A touchscreen sits in a sloping plastic surround, in front of a sheet metal hood. It drops in from the front until its glass rests on a ledge. Design the piece behind it that pulls it onto that ledge by bracing against the inside of the hood.

Measure from the front of the glass, square to it, and from the screen's centre. The screen's back is at 27.8 and has four M3 threads at ±95 across and ±35 up. Its body is 236 wide. The hood's opening reaches to ±119 across. At mid-height the hood's inner face is at 7.7, but it isn't parallel: it leans 2° further back, so it comes nearer to the screen's back toward the top.

Sponge strips, 6 wide and 4 thick, are stuck to the hood and should be squeezed to 2.8. The screen weighs 0.7 kg. 150 pieces a year, dry indoors.

The piece has to bridge the screen's back and press on the hood at both sides, so it becomes a shallow channel. Steel DC01, 1.5 mm thick and zinc plated, is stiff enough for a 0.7 kg screen. Laser and press brake make it without a tool.

It is 250 wide. That puts the legs' middles at ±124, where a 6 mm strip lies wholly on metal beside the opening, and leaves 5.5 between leg and screen. At 96 high it has room for all four screws, in 3.4 mm holes.

The leg length follows from the stack: 27.8 − 7.7 − 2.8 = 17.3, plus the sheet's own 1.5, makes 18.8 at mid-height. The hood's 2° would squeeze the strips unevenly, so the legs' edges are cut at a slant, from about 20.5 at the bottom to 17.1 at the top. The laser does that at no extra cost.

CAD program (FreeCAD, mm):

```python
"""Screen clamp. Its rear face lies on z = 0, 29.3 behind the front of the glass, at the screen's centre; +z points forward to the glass, and +y up."""

import math
import FreeCAD as App
import Part
from FreeCAD import Vector

CASE_T = 1.5
CASE_R = 1.5
PAN_Z = 645
SHELL_T = 2
HEAD_Z = PAN_Z + SHELL_T
FACE_Y = -180.5
FACE_LEAN = 9
BEZEL_Y = -182
BEZEL_Z0 = 656
BEZEL_LEAN = 7
SCREEN_Z = 736
GLASS_T = 1.8
SCREEN_BODY = (236, 138, 26)
SCREEN_HOLES = [(x, y) for x in (-95, 95) for y in (-35, 35)]
SCREEN_CLAMP = (250, 96)
PAD_GAP = 2.8
CLEAR = {1.6: 1.8, 2: 2.2, 3: 3.4, 4: 4.5, 5: 5.5, 6: 6.6, 8: 9}


def rounded_block(width, high, z0, z1, r):
    """A block centred on the z axis, with its two lower edges along y rounded."""
    block = Part.makeBox(width, high, z1 - z0, Vector(-width / 2, -high / 2, z0))
    edges = [e for e in block.Edges if abs(e.CenterOfMass.z - z0) < 1e-6 and abs(e.CenterOfMass.y) < 1e-6]
    return block.makeFillet(r, edges)


def on_face(x, z, y0=FACE_Y, z0=HEAD_Z, lean=FACE_LEAN):
    """A place on the outside of the leaning hood, or of the surround with its own figures, facing outward; its height is counted from PAN_Z."""
    return App.Placement(Vector(x, y0 + (z - z0) * math.tan(math.radians(lean)), z - PAN_Z), App.Rotation(Vector(1, 0, 0), 90 - lean))


def on_bezel(x, z):
    return on_face(x, z, BEZEL_Y, BEZEL_Z0, BEZEL_LEAN)


SCREEN = on_bezel(0, SCREEN_Z)


def panel_clamp(width, high, reach, slant, holes):
    """A strap behind a panel unit, whose legs squeeze sponge strips on the inside of the hood"""
    top = reach + slant * high
    outside = rounded_block(width, high, 0, top, CASE_T + CASE_R)
    inside = rounded_block(width - 2 * CASE_T, high + 2, CASE_T, top + 1, CASE_R)
    clamp = outside.cut(inside)

    # The legs end on a slant, higher at -y
    above = Part.Face(Part.makePolygon([
        Vector(-width, -high, reach + slant * high),
        Vector(-width, high, reach - slant * high),
        Vector(-width, high, 2 * reach),
        Vector(-width, -high, 2 * reach),
        Vector(-width, -high, reach + slant * high),
    ])).extrude(Vector(2 * width, 0, 0))
    clamp = clamp.cut(above)

    for x, y in holes:
        clamp = clamp.cut(Part.makeCylinder(CLEAR[3] / 2, CASE_T + 2, Vector(x, y, -1)))
    return clamp.removeSplitter()


SCREEN_BACK = GLASS_T + SCREEN_BODY[2] + CASE_T

wedge = math.radians(FACE_LEAN - BEZEL_LEAN)
hood_inside = (on_face(0, SCREEN_Z).inverse().multVec(SCREEN.Base).z + SHELL_T + PAD_GAP) / math.cos(wedge)

result = panel_clamp(*SCREEN_CLAMP, SCREEN_BACK - hood_inside, math.tan(wedge), SCREEN_HOLES)
Part.show(result)
```
